Beside a quadcopter's nose stands a T-shaped radio antenna. It needs a holder that keeps it there through knocks and vibration, yet lets the pilot replace it.

Origin at the middle of the antenna's rod, z up along the rod, y back, x away from the craft; sizes in mm.

- Antenna: a moulded block 2.8 thick, from y = -1.6 to 6.9 and 9 tall. The rod is 51 long overall, with tips 2.8 across. A 1.2 coaxial lead leaves the block backward. The antenna weighs 1 g.
- Cage wall: flat, at x = -5.8, and 3 thick. It has an opening 4.3 × 7.3 (tall) centred at y = 3.7, z = 0, and a pilot hole for a 2.2 × 9.5 tapping screw at y = 3.7, z = -9.5.

A propeller passes 13 outboard of the rod. Below the antenna there is free room to slide it in. We build 500 craft a year.

With 500 a year and a pocket full of undercuts, this is a print in nylon powder. Nylon won't stretch over the block, so the holder needs a proper catch.

The block slides up into a closed pocket with 0.15 mm of play and 1.2 mm walls. A bore through the top lets the rod's tip pass, and a slot behind lets in the lead. The holder ends 2.75 mm outboard of the rod, well short of the propeller.

A tongue on the wall side, 4 mm wide and 1 mm thick, hangs from the pocket's top and snaps a 0.8 mm barb under the block. It has 1.05 mm of room behind it to give way. Bent over about 9.7 mm, it strains 1.5 × 1 × 0.8 / 9.7² = 1.3 %, which printed nylon stands.

A 2.2 mm foot lies on the cage. Its peg fills the opening and stops it turning, so one screw is enough. Pocket and tongue are open below, so loose powder falls out.

The model, in OpenSCAD:

```openscad
// Receiver antenna holder. A closed pocket on a foot. The T antenna's middle slides up into it, and a barbed tongue snaps in under it.

$fn = 96;

CAGE_HALF = 16.5;
CAGE_WALL = 3;
PRINT_PLAY = 0.15;
PRINT_GAP = 0.6;
TAPPING_CLEAR = 2.4;
RX_X = 22.3;
TIP_D = 2.8;
HUB_L = 8.5;
HUB_H = 9;
HUB_T = 2.8;
HUB_NOSE = 1.6;
POCKET_WALL = 1.2;
RX_FOOT_FROM = -0.7;
RX_FOOT_DOWN = 12.5;
RX_FOOT_UP = 4;
RX_FOOT_T = 2.2;
TONGUE_Y = 3.7;
TONGUE_W = 4;
TONGUE_T = 1;
BARB = 0.8;
BARB_L = 1.6;
PEG_W = 4;
PEG_H = 7;
RX_SCREW = [TONGUE_Y, -9.5];
HUB_FILLET = 0.8;
eps = 0.01;

seat = CAGE_HALF - RX_X;
half = HUB_T / 2 + PRINT_PLAY;
top = HUB_H / 2 + PRINT_PLAY;
grow = PRINT_PLAY + POCKET_WALL;
back = HUB_L - HUB_NOSE;
foot_floor = seat + RX_FOOT_T;
way = TONGUE_W / 2 + PRINT_GAP;

module slab(x0, x1, y0, y1, z0, z1) {
    translate([x0, y0, z0]) cube([x1 - x0, y1 - y0, z1 - z0]);
}

// Extrudes a YZ profile from x0 to x1.
module along_x(x0, x1) {
    translate([x0, 0, 0]) rotate([90, 0, 90]) linear_extrude(x1 - x0) children();
}

// A rounded rectangle in the YZ plane.
module rounded(y0, y1, z0, z1, r) {
    translate([y0 + r, z0 + r]) offset(r = r) square([y1 - y0 - 2 * r, z1 - z0 - 2 * r]);
}

// A round post whose upper rim is filleted.
module post(r, h, f) {
    rotate_extrude() hull() {
        square([r, h - f]);
        square([r - f, h]);
        translate([r - f, h - f]) circle(f);
    }
}

// The T antenna's moulded middle, grown by the pocket's wall, with its outer rim filleted.
module rx_hub() {
    r = 1 + grow;
    x = half + POCKET_WALL;
    translate([-x, 0, 0]) rotate([90, 0, 90]) hull()
        for (y = [1 - HUB_NOSE, back - 1], z = [1 - HUB_H / 2, HUB_H / 2 - 1])
            translate([y, z, 0]) post(r, 2 * x, HUB_FILLET);
}

module tongue() {
    translate([0, TONGUE_Y + TONGUE_W / 2, 0]) rotate([90, 0, 0]) linear_extrude(TONGUE_W)
        polygon([
            [-half, top + eps],
            [-half - TONGUE_T, top + eps],
            [-half - TONGUE_T, -top - BARB_L - 0.4],
            [-half, -top - BARB_L - 0.4],
            [BARB - half, -top - 0.4],
            [BARB - half, -top],
            [-half, -top]
        ]);
}

module holder() {
    difference() {
        union() {
            rx_hub();
            along_x(seat, -half) rounded(RX_FOOT_FROM, back + grow, -RX_FOOT_DOWN, RX_FOOT_UP, 1 + grow);
            slab(seat - CAGE_WALL + 0.2, seat + eps, TONGUE_Y - PEG_W / 2, TONGUE_Y + PEG_W / 2, -PEG_H / 2, PEG_H / 2);
        }
        // the pocket, open below; ways for the dipole, its coax and the tongue
        along_x(-half, half) rounded(-HUB_NOSE - PRINT_PLAY, back + PRINT_PLAY, -RX_FOOT_DOWN, top, 1);
        cylinder(r = TIP_D / 2 + PRINT_PLAY, h = HUB_H);
        slab(-0.9, 0.9, back, back + grow + eps, -RX_FOOT_DOWN, 0.9);
        slab(foot_floor, -half + eps, TONGUE_Y - way, TONGUE_Y + way, -RX_FOOT_DOWN - eps, top);
        along_x(seat - eps, foot_floor + eps) translate(RX_SCREW) circle(TAPPING_CLEAR / 2);
    }
    tongue();
}

holder();
```
